Fixes a scanning head to one strand of its drive belt.

- Belt: GT2, 6 mm wide, 2 mm pitch. Its back is 0.63 mm thick and its teeth stand 0.75 mm higher.
- The strand's smooth back lies against a flat, vertical metal face of the head. The teeth point away from that face.
- The face has two M3 threads, 5 mm deep, 6 mm above and 6 mm below the belt's middle line.
- The returning strand passes parallel to the first; its tooth tips come within 12 mm of the face, and nothing may touch them, screw heads included.
- Pull along the belt: 8 N in each sweep, reversing about every 0.6 s. If the head hits its end stop the motor can pull 41 N.
- The belt must not creep, as the head would lose its place.
- Yearly need: 250.

Friction alone could creep under a pull that reverses at every sweep, so the clamp meshes with the belt. It is a 19 x 20 x 4 mm plate of 6061-T6 with nine cross slots at 2 mm pitch. Even the 41 N of a stalled motor is then under 5 N a tooth.

A groove 6.4 mm wide and 0.5 mm deep runs the full length and guides the belt's edges. The belt's back is 0.63 mm thick, so it is pinched by 0.13 mm when the clamp's lands meet the head's face. The lands set the squeeze, whatever the screws' torque. The slots are 1.25 mm deep from the same face and pinch the teeth by the same amount. They are 1.5 mm wide with round ends, as a 1.5 mm cutter leaves them.

Two 3.4 mm holes take M3 cap screws. Plate and heads stand 7 mm off the face, 5 mm clear of the returning teeth.

The model, in OpenSCAD:

```openscad
// Belt clamp.

$fn = 96;
eps = 0.01;

CLEAR = 3.4;  // M3 clearance hole

function row(middle, pitch, count) =
    [for (k = [0 : count - 1]) middle + pitch * (k - (count - 1) / 2)];

BELT_PITCH = 2;
CLAMP = [19, 20, 4];
CLAMP_SCREW = 6;
CLAMP_GROOVE = [6.4, 0.5];
CLAMP_TEETH = row(0, BELT_PITCH, 9);
TOOTH = [5.5, 1.5, 1.25];  // slots that take the belt's teeth

// A slot along y, given the distance between its ends' centres and its width.
module slot(length, width) {
    hull()
        for (y = [-length / 2, length / 2])
            translate([0, y])
                circle(d = width);
}

difference() {
    translate([-CLAMP[0] / 2, -CLAMP[1] / 2, 0])
        cube(CLAMP);

    // screws
    for (y = [-CLAMP_SCREW, CLAMP_SCREW])
        translate([0, y, -eps])
            cylinder(d = CLEAR, h = CLAMP[2] + 2 * eps);

    // belt groove
    translate([-CLAMP[0] / 2 - eps, -CLAMP_GROOVE[0] / 2, -eps])
        cube([CLAMP[0] + 2 * eps, CLAMP_GROOVE[0], CLAMP_GROOVE[1] + eps]);

    // belt teeth
    for (x = CLAMP_TEETH)
        translate([x, 0, -eps])
            linear_extrude(height = TOOTH[2] + eps)
                slot(TOOTH[0], TOOTH[1]);
}
```
